From inside the shower, the bather needs something small to draw the glass door shut with, using wet fingers and a pull of up to 30 N. It sits on the inner face of the door about 1.1 m above the curb, on a soft washer of 16 × 18 mm, opposite the upper end of the outside handle. The M6 screw that holds that end of the handle comes through the glass here: it is 35 mm long under a cylindrical head 10 mm across and 6 mm high. The handle's thread ends 35.6 mm beyond the washer's inner face. The head should not be felt by the hand. One a set, 20,000 a year, chromed like the handle.

The knob is a sleeve for the screw as much as a grip, so I cast it as a hollow block in zinc, with the hole cored, and chrome it all over; it has no thread to mask.

It stands 25 mm off the washer and measures 17 × 19 mm at its free end. The 0.7° draft makes it 0.3 mm a side narrower towards the glass, and its foot still covers the washer. So slight a taper hardly helps wet fingers: they hold the knob by their squeeze, which at a friction of 0.3 is 30 / (2 × 0.3) = 50 N for the full pull. A thumb and two fingers can give that, but soapy ones may slip.

An 11 mm bore, widening by 1.7° a side, takes the screw's head and the key. The head ends 16 mm below the mouth, out of the hand's way. The floor is 3 mm thick with a 6.6 mm hole, and the screw's tip then stops 3.6 mm before the end of the handle's thread, so it clamps and doesn't bottom.

Bare, wet skin meets the outside edges and the bore's mouth, and left sharp they would bite into fingers that squeeze with 50 N. So the die rounds the four long edges by 1 mm, and the polishing ahead of the chrome rounds the free end's rim and the bore's mouth by 0.5 mm. The foot's edge, close to the glass, only loses its burr, since it stands just 0.2 mm beyond the washer. The washer's corners are rounded by 1 mm too, so the foot covers them as well.

CAD program (FreeCAD, mm):

```python
"""Knob."""

import math

import FreeCAD as App
import Part
from FreeCAD import Vector

SHELL = 3  # floor under the screw's head
DRAFT = 0.7
CORE_DRAFT = 1.7
DIE_R = 0.4
GRIP_R = 1  # the four long edges, rounded in the die
RIM_R = 0.5  # the free end's rim and the bore's mouth, rounded in polishing
HANDLE_W = 17
POST_H = 19
KNOB_L, KNOB_BORE = 25, 11  # inside knob
M6_CLEAR = 6.6


def core(width, depth, draft):
    """The steel that forms a pocket: its floor lies on z = 0, and it widens upward."""
    top_r = width / 2 + depth * math.tan(math.radians(draft))
    steel = Part.makeCone(width / 2, top_r, depth)
    floor_edges = [e for e in steel.Edges if e.CenterOfMass.z < 0.001]
    return steel.makeFillet(DIE_R, floor_edges)


def rectangle(width, height, z):
    """A closed wire, centred on the z axis."""
    x, y = width / 2, height / 2
    return Part.makePolygon([
        Vector(-x, -y, z),
        Vector(x, -y, z),
        Vector(x, y, z),
        Vector(-x, y, z),
        Vector(-x, -y, z),
    ])


inset = 2 * KNOB_L * math.tan(math.radians(DRAFT))

knob = Part.makeLoft(
    [
        rectangle(HANDLE_W - inset, POST_H - inset, 0),
        rectangle(HANDLE_W, POST_H, KNOB_L),
    ],
    True,  # solid
    True,  # ruled
)
long_edges = [e for e in knob.Edges if 1 < e.CenterOfMass.z < KNOB_L - 1]
knob = knob.makeFillet(GRIP_R, long_edges)

pocket = core(KNOB_BORE, KNOB_L, CORE_DRAFT)
pocket.translate(Vector(0, 0, SHELL))
knob = knob.cut(pocket)

free_end = max(knob.Faces, key=lambda f: f.CenterOfMass.z)
knob = knob.makeFillet(RIM_R, free_end.Edges)

knob = knob.cut(Part.makeCylinder(M6_CLEAR / 2, KNOB_L))

result = knob
Part.show(result)
```
